A tie rod keeps a loader's gripping frame parallel as its arm swings. This part joins the rod's tube to the spherical rod end at each end.

Datum: the centre of the rod end's eye, along the rod.

- The rod end has a male M24 x 2 thread from 41 to 94 mm. A 12 mm lock nut sits on it.
- The tube is S355, 50.8 mm outside with a 4.76 mm wall. It may begin anywhere beyond 200 mm.
- For the first 200 mm a flat plate can pass over the rod, 22 mm from its axis. Nothing may touch it.
- Load: 18 kN, push or pull, along the axis.
- The rod's length is set once, at assembly.
- 120 a year, two for each rod.

The tube's radius is 25.4 mm, but a plate passes only 22 mm from the axis. The first stretch must therefore be slimmer than the tube. I turn the shank from S355 with a diameter of 31.75 mm, which leaves 6 mm to the plate.

It starts 60 mm from the eye, behind the lock nut, and stays slim for 155 mm, to 215 mm from the eye. A 40 mm taper then brings it up to the tube's 50.8 mm without a sharp step. A 41 mm spigot, 25 mm long, enters the tube's 41.3 mm bore and centres it for welding.

The M24 x 2 thread has 42 mm of full depth and takes 34 mm of the rod end, so there is some room to set the length. Round the thread the wall is thinnest: 18,000 N on 339 mm2 is 53 MPa.

CAD program (build123d, mm):

```python
"""Rod shank. Slim, to clear the flat plate 22 mm from the rod's axis.

z = 0 is the threaded end, 60 mm from the centre of the rod end's eye; z runs from there toward the tube.
"""

from build123d import *

PITCH = {4: 0.7, 5: 0.8, 6: 1, 8: 1.25, 10: 1.5, 12: 1.75, 14: 2, 16: 2, 20: 2.5}
CUT = Mode.SUBTRACT
ROD_D = 50.8
ROD_SHANK = 200
ROD_SHANK_D = 31.75


def rounds(d, z0, z1, points=((0, 0),), plane=Plane.XY, mode=Mode.ADD):
    with Locations(*[Location(plane) * Pos(x, y, (z0 + z1) / 2) for x, y in points]):
        Cylinder(d / 2, abs(z1 - z0), mode=mode)


def holes(d, z0, z1, points=((0, 0),), plane=Plane.XY):
    rounds(d, z0, z1, points, plane, CUT)


def blind(d, deep, places, fine=None):
    """Tapped holes that end in the drill's point; each place's z points out of the face."""
    pitch = fine or PITCH[d]
    core, floor = d - pitch, -deep - 4 * pitch
    for place in places:
        holes(d, -deep, 0, plane=Plane(place))
        holes(core, floor, -deep, plane=Plane(place))
        with Locations(place * Pos(0, 0, floor - 0.15 * core)):
            Cone(0, core / 2, 0.3 * core, mode=CUT)


def turned(*profiles, mode=Mode.ADD):
    """Revolves about z: the outside as (diameter, z) from the bottom up, then the bore likewise, if there is one."""
    outside, bore = profiles[0], profiles[1] if len(profiles) > 1 else [(0, profiles[0][0][1]), (0, profiles[0][-1][1])]
    with BuildSketch() as section:
        with BuildLine():
            Polyline(*[(d / 2, z) for d, z in outside + bore[::-1]], close=True)
        make_face()
    revolve(Plane.XZ * section.sketch, Axis.Z, mode=mode)


FLIP = Rot(180, 0, 0)
ROD_SHANK_LINE = [(ROD_SHANK_D - 2, 0), (ROD_SHANK_D, 1), (ROD_SHANK_D, ROD_SHANK - 45), (ROD_D, ROD_SHANK - 5), (ROD_D, ROD_SHANK), (41, ROD_SHANK), (41, ROD_SHANK + 24), (39, ROD_SHANK + 25)]

with BuildPart() as shank:
    turned(ROD_SHANK_LINE)
    blind(24, 42, [FLIP], 2)

result = shank.part
```
